A technician hooks two fingers into this grip to pull a 1 kg power supply out of a running server, with up to 100 N straight out. It mounts on a flat steel panel over a fan outlet, in air near 55 °C. From the grip's midpoint, two M2.5 screws come through the panel at 16.3 mm to either side and stand 5 mm out. The heads of two fan screws, 6.4 mm across and 1.8 mm high, sit on the panel 7.5 mm above the midpoint and 16 mm to either side. On one side a mains plug's body begins 21.5 mm from the midpoint; on the other the slot's side is 21.8 mm away. Nothing may reach more than 44 mm from the panel. The fingers need 16 mm of depth and 28 mm of width, and a 12 mm hook-and-loop strap for the cord will be wound round the grip, 4.6 mm thick when rolled up. The material must not feed a flame. Make 200,000 a year.

The pull decides the section and the volume pays for a mould, so this is a fixed loop in PA6-GF30 V0. It leaves 27.3 mm behind the bar and 30.6 mm between the arms, and reaches 34.3 mm out. The feet set that depth: they narrow the gap to 25.2 mm at the panel, and the 28 mm asked begins only 6.7 mm out. Less 4.6 mm for the rolled strap, 16 mm is left at full width, as asked; with 18 mm behind the bar it would be 6.7, which is 9.3 short. The rolled strap's outside comes to 38.9 mm from the panel, within the 44.

The bar is 7 × 5 mm, channelled from both faces to a 2 mm web with 1.2 mm rims. That keeps the walls thin and even, and the open loop lets the fan's air past. Taken as a simple beam between the arms' middles, it sees 100 × 35.8 / 4 = 895 Nmm, and 895 / 34 = 26 MPa. Diagonal ribs brace the corners.

Each foot has a pocket, open at the top, for a standard M2.5 nut. Plastic 2.4 mm thick between nut and panel carries the pull, so no thread is cut in plastic.  Outer faces have 1° of draft, and a side core forms the screw holes.

The part in CadQuery (millimetres):

```python
"""Handle. Origin: between the feet, on the panel."""

import math
import cadquery as cq

SCREW_HOLE = 2.9
HANDLE_H = 5
HANDLE_W = 41
ARM = 5.2
RIM = 1.2
REACH = 27.3  # room for the fingers between the feet and the rolled strap
BAR, WEB = 7, 2
FOOT_L, FOOT_PROUD, FOOT_H = 8, 0.6, 7.6
FOOT_PITCH, NUT_X, NUT_AF, NUT_H = 32.6, 2.4, 5, 2  # trapped M2.5 nuts

out, inner, nut = HANDLE_W / 2, HANDLE_W / 2 - ARM, FOOT_PITCH / 2

loop = (
    cq.Workplane("XY")
    .moveTo(0, out)
    .lineTo(-REACH - BAR + 4, out)
    .tangentArcPoint((-4, -4))
    .lineTo(-REACH - BAR, -out + 4)
    .tangentArcPoint((4, -4))
    .lineTo(0, -out)
    .lineTo(0, -inner)
    .lineTo(-REACH + 2, -inner)
    .lineTo(-REACH, -inner + 2)
    .lineTo(-REACH, inner - 2)
    .lineTo(-REACH + 2, inner)
    .lineTo(0, inner)
    .close()
    .val()
)
handle = cq.Workplane("XY").add(loop).toPending().extrude(HANDLE_H / 2, both=True, taper=1)

# channels between the rims
depth = (HANDLE_H - WEB) / 2
brace = (
    cq.Workplane("XY")
    .rect(8, RIM)
    .extrude(depth)
    .rotate((0, 0, 0), (0, 0, 1), -45)
    .translate((-REACH - 1.5, inner + 0.8, 0))
)
channel = (
    cq.Workplane("XY")
    .add(loop)
    .toPending()
    .offset2D(-RIM)
    .extrude(depth)
    .cut(brace)
    .cut(brace.mirror("XZ"))
)
handle = handle.cut(channel.translate((0, 0, WEB / 2))).cut(channel.translate((0, 0, -HANDLE_H / 2)))

root = nut - NUT_AF / 2 - RIM
feet = (
    cq.Workplane("XY")
    .polyline([
        (0, root),
        (0, out + FOOT_PROUD),
        (-FOOT_L, out + FOOT_PROUD),
        (-FOOT_L, inner),
        (-NUT_X - NUT_H - 0.8, root),
    ])
    .close()
    .polyline([
        (-NUT_X - NUT_H - 0.8, -root),
        (-FOOT_L, -inner),
        (-FOOT_L, -out),  # flush beside the mains plug
        (0, -out),
        (0, -root),
    ])
    .close()
    .extrude(FOOT_H / 2, both=True, taper=1)
)
handle = handle.union(feet)

# pockets for nut and screw tip
pocket_z = -NUT_AF / 2 / math.cos(math.pi / 6)
for length, width in ((NUT_H + 0.1, NUT_AF + 0.1), (FOOT_L - NUT_X - RIM, SCREW_HOLE)):
    pockets = (
        cq.Workplane("XY", origin=(0, 0, pocket_z))
        .pushPoints([(-NUT_X - length / 2, nut), (-NUT_X - length / 2, -nut)])
        .rect(length, width)
        .extrude(FOOT_H, taper=-0.5)
    )
    handle = handle.cut(pockets)

screw_holes = (
    cq.Workplane("YZ")
    .rarray(FOOT_PITCH, 1, 2, 1)
    .circle(SCREW_HOLE / 2)
    .extrude(-(NUT_X + 0.1))
)
result = handle.cut(screw_holes)
```
